With a hexagon key, the operator turns this screw to move a grinding slide through 10 mm and reads the movement to 0.0025 mm against a four-part vernier. All places count inward from a shoulder in the slide, the floor of a 25 mm recess: a 10 mm bore runs to 14 mm, a spring of 11 mm inner diameter follows up to a fixed M8 x 0.5 nut, which lies at 42 to 66 mm on centre and 52 to 76 mm at full offset, and the slide's pocket ends at 80 mm. Outward of the shoulder, a retainer with an 18.2 mm bore starts at 3 mm and shows its vernier on its face at 15 mm; the spring loads the screw with 90 to 170 N and grinding with 20 N, in oil and dust, and 100 are made yearly.

A four-part vernier reads 0.0025 mm if one dial mark is 0.01 mm. With 0.5 mm a turn that means 50 marks, engraved on the end face of an 18 mm dial, where they stand 1.1 mm apart at the rim. The face is flush with the vernier.

Dial, collar and thread are one turned piece of 42CrMo4, so no joint can slip between the reading and the screw. The 22 mm collar takes the spring's pull on the slide's shoulder: 190 N on 302 mm² is 0.6 MPa. It is 2.95 mm thick in a 3 mm space, and the spring keeps it on one side of that play.

The thread is 37 mm long, so the nut stays filled over the whole travel with 1 to 2 mm spare. Its lead angle is only 1.2°, so it does not run back under load. The 9.96 mm journal continues past the bore and centres the spring. A 5 mm hexagon is broached into the dial.

CAD program (FreeCAD, mm):

```python
"""Feed screw. Z runs outward along its axis from the centre of the slide; the shoulder from which the brief counts inward lies at Z = 54."""

import FreeCAD as App
import Part
from FreeCAD import Vector
from math import cos, radians, sin

TICK_DEPTH = 0.15
FEED_D = 8
FEED_JOURNAL = 10
DIAL_D = 18
DIAL_TICKS = 50
DIAL_X, RETAINER_X, THRUST_X, THRUST_D, FEED_THREAD_X = 69, 57, 54, 22, (-23, 14)  # places along the axis; THRUST_D is the collar's diameter
GUIDE_X = 30  # from here the journal centres the spring on its seat
FEED_SCREW = [(FEED_D - 1, FEED_THREAD_X[0]), (FEED_D, FEED_THREAD_X[0] + 0.5), (FEED_D, GUIDE_X - 2), (FEED_JOURNAL - 0.04, GUIDE_X),
              (FEED_JOURNAL - 0.04, THRUST_X), (THRUST_D, THRUST_X), (THRUST_D, RETAINER_X - 0.05)]
DIAL = [(DIAL_D, DIAL_X), (DIAL_D, RETAINER_X - 0.05)]
KEY_AF, KEY_DEPTH = 5, 5
KEY_PILOT_D, KEY_PILOT_DEPTH = 5.1, 7

AXIS = Vector(0, 0, 1)


def polar(r, angle):
    return r * cos(radians(angle)), r * sin(radians(angle))


def turned(corners):
    """Revolves what lies between an outline and the axis."""
    outline = [(0, corners[0][1])] + corners + [(0, corners[-1][1])]
    points = [Vector(d / 2, 0, z) for d, z in outline]
    section = Part.Face(Part.makePolygon(points + points[:1]))
    return section.revolve(Vector(0, 0, 0), AXIS, 360)


def drilled(d, depth, z):
    """A drill with its point, down from z."""
    point = 0.3 * d
    hole = Part.makeCylinder(d / 2, depth, Vector(0, 0, z - depth))
    return hole.fuse(Part.makeCone(0, d / 2, point, Vector(0, 0, z - depth - point)))


def hexagon(af, depth, z):
    """A hexagonal socket, down from z."""
    r = af / 2 / cos(radians(30))
    points = [Vector(*polar(r, 60 * k), z) for k in range(7)]
    return Part.Face(Part.makePolygon(points)).extrude(Vector(0, 0, -depth))


def tick(length, angle):
    """A V groove in the dial's face that runs out through its rim."""
    x = DIAL_D / 2 - length
    points = [Vector(x, 0, DIAL_X - TICK_DEPTH),
              Vector(x, -TICK_DEPTH - 0.1, DIAL_X + 0.1),
              Vector(x, TICK_DEPTH + 0.1, DIAL_X + 0.1)]
    vee = Part.Face(Part.makePolygon(points + points[:1]))
    return vee.extrude(Vector(length + 1, 0, 0)).rotated(Vector(0, 0, 0), AXIS, angle)


DIAL_LINES = [tick(3 if k % 5 == 0 else 1.8, 360 * k / DIAL_TICKS) for k in range(DIAL_TICKS)]

part = turned(FEED_SCREW + DIAL[::-1])
part = part.cut(drilled(KEY_PILOT_D, KEY_PILOT_DEPTH, DIAL_X))
part = part.cut(hexagon(KEY_AF, KEY_DEPTH, DIAL_X))
part = part.cut(DIAL_LINES)

result = part
Part.show(result)
```
